Between a delivery robot's base and its tower runs a gap, from a steel deck at z 200 to a collar at z 226. The collar's skin is 3 mm thick; inside it the gap's roof is the tower's steel deck, at z 227. This part dresses it and keeps dirt out, while a laser scanner inside looks out over at least 200°. In mm from the floor point under the robot's middle (y rearward), the skin's plan is 420 × 490 with 80 corners. Through the part rise the scanner's 52 mm dome at (0, -175), a depth camera of 44 × 16 with a foot 62 × 8 at (-85, -202), four hexagon spacers 17 across flats at (±178, ±108), screw heads and nuts up to 10.5 wide at (±129, 0) and (±129, ±38), and a cable grommet 37 wide at (-70, 200). The deck has M4 threads at (±120, -95) and (±120, 170). Staff need a finger hold on each side, between y 40 and 155. 3,000 a year.

The view decides the shape. A wall closes the gap only from y -125 rearward, 50 mm behind the scanner's axis. At the skin, 210 mm out, that leaves 180° plus twice 13°, or about 207°.

The part is one ABS moulding: a 3 mm floor on the deck, and the upright wall. The wall thins from about 2.9 mm at its foot to 2.1 mm at the top, since both faces have draft. It ends 0.3 mm below the collar, at z 225.7. Across the front and in the finger holds, though, it stands inside the collar's skin, under the tower's deck, and at that height it would leave a gap of 1.3 mm, which lets dirt through. So the wall rises by 1 mm, to z 226.7, wherever it stands more than 4 mm inside the skin's outer face, and the gap is 0.3 mm there too. At the six places where it crosses over, a notch 1 mm wide stays open beside the skin, so that the collar clears the step; grit under 1 mm can still pass there.

On each side the wall turns in by 18 mm to form the finger hold, with rounded ends. Its foot is coved 1.5 mm, so dirt wipes out.

Every neighbour gets its own opening in the floor: 58 mm for the dome, 22 for the spacers, 14 for the screw heads and nuts, and 40 for the grommet. Four M4 screws hold it down.

Round the dome the moulding alone wouldn't keep dirt out. Its opening leaves a ring 3 mm wide, and the deck's hole below is 56 mm, so what lands in the open slot could fall past the dome into the base. A closed-cell foam ring, 51 mm inside, 59 outside and 3 thick, fills it: it is pushed down over the dome once the cover is screwed on, rests on the deck's edge and ends flush with the floor, below the view. It is 4 mm wide and squeezed into 3, so it touches all round even if the dome stands almost 1 mm off centre. The ring is a piece of its own, so the program below doesn't draw it.

The part in CadQuery (millimetres):

```python
"""Slot cover."""

import cadquery as cq

SIDES = (1, -1)
HALF_W, HALF_L, CORNER = 210, 245, 80
WALL = 3  # all covers
COVE = WALL / 2  # in the inside corners between two walls
DRAFT = 1
EDGE = 1.2  # blend on the floor's upper edge
SLOT_FLOOR, SLOT_ROOF = 203, 226
SLOT_END = -125
GRIP_Y, GRIP_BLEND = (40, 155), 6  # a pocket on each side, in line with the slot
GRIP_DEEP = 18
SHEET = 2
BASE_DECK_Z, LOWER_DECK_Z = 198, 227  # undersides
STANDOFFS = [(sx * 178, sy * 108) for sx in SIDES for sy in SIDES]
SLOT_COVER_SCREWS = [(s * 120, y) for s in SIDES for y in (-95, 170)]
TRUNK = (-70, 200)
GROMMETS = {20: (15, 25, 2), 30: (24, 37, 2.2)}  # by hole: bore, flange, its thickness
SLIDER_X = 129
ROD_Y = 38
DEPTH_CAMERA = (44, 16, 9)
DEPTH_PITCH = 54
DEPTH_AT = (-85, -202)
LIDAR_Y = -175
CLEAR = {3: 3.4, 3.5: 4, 4: 4.5, 5: 5.5, 6: 6.6, 8: 9}


def holes(points, z, d, depth):
    """Round cutters that stand on the height z."""
    return cq.Workplane("XY", origin=(0, 0, z)).pushPoints(points).circle(d / 2).extrude(depth)


def rounded(width, height, radius):
    return cq.Sketch().rect(width, height).vertices().fillet(radius)


def prism(inset, zs, draft=0):
    """The robot's plan, drawn in by inset, between two heights."""
    plan = rounded(2 * (HALF_W - inset), 2 * (HALF_L - inset), CORNER - inset)
    return cq.Workplane("XY", origin=(0, 0, zs[0])).placeSketch(plan).extrude(zs[1] - zs[0], taper=draft)


def grid(middle, a, b):
    """The four corners of a hole pattern."""
    return [(middle[0] + s * a / 2, middle[1] + t * b / 2) for s in SIDES for t in SIDES]


def slot_core(inset, zs):
    """What stands behind the scanner's slot: flush with the skin, but for the two grips."""
    skin, (start, end) = inset + 0.2, GRIP_Y
    side, grip = HALF_W - skin, HALF_W - GRIP_DEEP - inset
    right = [
        (side, SLOT_END + inset),
        (side, start - inset),
        (grip, start - inset),
        (grip, end + inset),
        (side, end + inset),
        (side, HALF_L - skin),
    ]
    left = [(-x, y) for x, y in reversed(right)]
    plan = (
        cq.Sketch()
        .polygon(right + left + right[:1])
        .vertices("not (<X or >X)")
        .fillet(GRIP_BLEND + inset)
        .reset()
        .vertices("(<X or >X) and (not >Y)")
        .fillet(GRIP_BLEND - inset)
        .reset()
        .vertices(">Y")
        .fillet(CORNER - skin)
        .reset()
    )
    return cq.Workplane("XY", origin=(0, 0, zs[0])).placeSketch(plan).extrude(zs[1] - zs[0], taper=DRAFT)


RODS, SPRINGS_AT = grid((0, 0), 2 * SLIDER_X, 2 * ROD_Y), [(s * SLIDER_X, 0) for s in SIDES]

deck, zs = BASE_DECK_Z + SHEET, (SLOT_FLOOR - EDGE, LOWER_DECK_Z - 0.3)

# the wall's foot is coved inside, and outside at the slot's end and in the grips
foot = slot_core(0, zs).union(prism(-WALL, (zs[0], SLOT_FLOOR)))
foot_line = foot.faces("|Z").faces("<Z[1]").val().innerWires()[0].Edges()
foot = foot.newObject(foot_line).fillet(COVE).intersect(prism(COVE, zs, DRAFT))
room = (
    slot_core(WALL - 0.5, (SLOT_FLOOR, zs[1]))
    .mirror("XY", (0, 0, (SLOT_FLOOR + zs[1]) / 2))
    .faces("<Z")
    .edges()
    .fillet(COVE)
)
cover = slot_core(0, zs).union(foot).cut(room)

# the wall reaches up to the tower's deck, but ends lower under the collar's skin and 1 mm beside it
rim_zs = (SLOT_ROOF - 0.3, LOWER_DECK_Z)
cover = cover.cut(prism(0, rim_zs).cut(prism(WALL + 1, rim_zs, DRAFT)))

cover = cover.union(prism(0, (deck, SLOT_FLOOR)).faces(">Z").edges().fillet(EDGE))

# openings for scanner, depth camera, spacers, screws and trunk
cover = cover.cut(holes([(0, LIDAR_Y)], deck, 58, WALL))  # a foam ring fills it round the dome
for width, height in ((DEPTH_CAMERA[0] + 1, DEPTH_CAMERA[1] + 1), (DEPTH_PITCH + 9, 9)):
    window = cq.Workplane("XY", origin=(*DEPTH_AT, deck)).placeSketch(rounded(width, height, 0.5)).extrude(WALL)
    cover = cover.cut(window)
cover = (
    cover.cut(holes(STANDOFFS, deck, 22, WALL + COVE))
    .cut(holes(RODS + SPRINGS_AT, deck, 14, WALL))
    .cut(holes(SLOT_COVER_SCREWS, deck, CLEAR[4], WALL))
    .cut(holes([TRUNK], deck, GROMMETS[30][1] + 3, WALL))
)

result = cover
```
